This terminal connects a relay's moving leaf to the board and carries 16 A through two pins. Its mid-plane is zero; heights are from the board.

The board is 1.6 thick and has 1.3 holes at y ±3.75; pins must show 1.5 to 3 below it. The plastic base has a slot 0.9 wide, its mouth at 5.4 and its floor at 1.7, tapering from 8.9 to 8.6 across. Pin holes of 0.4 × 1.1 lead on through the floor. A rib in the slot presses the terminal against one wall.

The leaf is 0.15 thick and 7.4 wide, with 1.2 holes at y ±2.3, height 3.6. It lies on the +x face and needs backing over its full width up to 5.0. Above 5.3 it leans back across the terminal's plane. The line pushes the joined pair into the slot from above and must not touch the leaf. 5,000,000 a year.

Hard copper C15100, 0.3 mm thick, carries the current with little heat and is stiff enough to press in. The part stays flat, so it needs no bending, and is tin plated for soldering.

Its body is 8.5 mm wide. A straight upper edge at 5.0 backs the leaf's root across the whole width, so the leaf always bends from the same line. Beside it a tab rises to 6.0 at each end. The line pushes on these, and the leaf passes between them with 0.15 mm a side.

Two studs pushed out of the plate are upset over the leaf, which saves loose rivets. Barbs at height 2.7 stand out 0.2 mm and bite the slot's ends. The pins are 1 × 0.3 mm, 1.04 mm over the diagonal, with points. They reach 4 mm down, so 2.4 mm shows below the board.

The model, in FreeCAD:

```python
"""Moving terminal. Carries the moving blade and backs its root across the whole width; origin on the board, between the pins."""

from math import pi
import FreeCAD as App
import Part
from FreeCAD import Vector

BITE = 0.15  # of a barb into plastic, a side
FIT = 0.05
PIN_L, PIN_Y, POINT_L = 4, 3.75, 0.8
PIN_T = 0.3
LOAD_PIN_W = 1
FLOOR_Z = 1.7
MOVING_T = 0.15
TERMINAL_TAB_W, TERMINAL_TAB_Z = 0.4, 6  # it is pressed in by a tab on each side of the leaf
TERMINAL_Z = 5
TERMINAL_STUD_Y = 2.3
TERMINAL_STUD_Z = 3.6
TERMINAL_STUD = dict(blank_d=1.1, d=1.2, upset_d=1.6, upset_h=0.1)
BLADE_BARB_Z = 2.7
BLADE_CORNER = 0.15

X = Vector(1, 0, 0)


def pin_point(y, width):
    """One edge of a board pin's point, from its tip upward."""
    return [(y + width / 4, -PIN_L), (y + width / 2, POINT_L - PIN_L)]


def barb(y, z, bite=BITE):
    """A tooth on an edge that is pressed downward: a ramp, its crest at z, and a steep back."""
    return [(y, z - 4 * bite), (y + bite, z), (y, z + 2 * bite)]


HAFT_Y = PIN_Y + LOAD_PIN_W / 2
BLADE_FOOT = [(PIN_Y - LOAD_PIN_W / 2, FLOOR_Z), *pin_point(PIN_Y, -LOAD_PIN_W)[::-1], *pin_point(PIN_Y, LOAD_PIN_W),
              *barb(HAFT_Y, BLADE_BARB_Z, BITE + FIT)]
TERMINAL_HALF = [*BLADE_FOOT, (HAFT_Y, TERMINAL_TAB_Z), *[(HAFT_Y - TERMINAL_TAB_W, z) for z in (TERMINAL_TAB_Z, TERMINAL_Z)]]


def upright_strip(half, thickness, corner):
    """An upright strip, with rounded corners."""
    outline = [*half, *[(-y, z) for y, z in reversed(half)]]
    points = [Vector(-thickness / 2, y, z) for y, z in outline]
    strip = Part.Face(Part.makePolygon([*points, points[0]])).extrude(X * thickness)
    corners = [e for e in strip.Edges if e.BoundBox.XLength > thickness / 2]
    return strip.makeFillet(corner, corners)


def rivet_tail(place, d, grip, upset_d, upset_h):
    """A shank that points along X through a grip and is upset there."""
    shank = Part.makeCylinder(d / 2, grip, place, X)
    return shank.fuse(Part.makeCylinder(upset_d / 2, upset_h, place + X * grip, X))


def studs(plate, places, thickness, grip, blank_d, **sizes):
    """Studs that a larger punch pushes out of a plate, from behind; they are upset over a leaf."""
    punch_d = blank_d + 0.6
    for place in places:
        stud = rivet_tail(place, grip=grip, **sizes)
        depth = stud.Volume / (pi * punch_d ** 2 / 4)
        punch = Part.makeCylinder(punch_d / 2, depth, place - X * thickness, X)
        plate = plate.fuse(stud).cut(punch)
    return plate.removeSplitter()


terminal = upright_strip(TERMINAL_HALF, PIN_T, BLADE_CORNER)
face = [Vector(PIN_T / 2, y, TERMINAL_STUD_Z) for y in (-TERMINAL_STUD_Y, TERMINAL_STUD_Y)]
result = studs(terminal, face, PIN_T, MOVING_T, **TERMINAL_STUD)
Part.show(result)
```
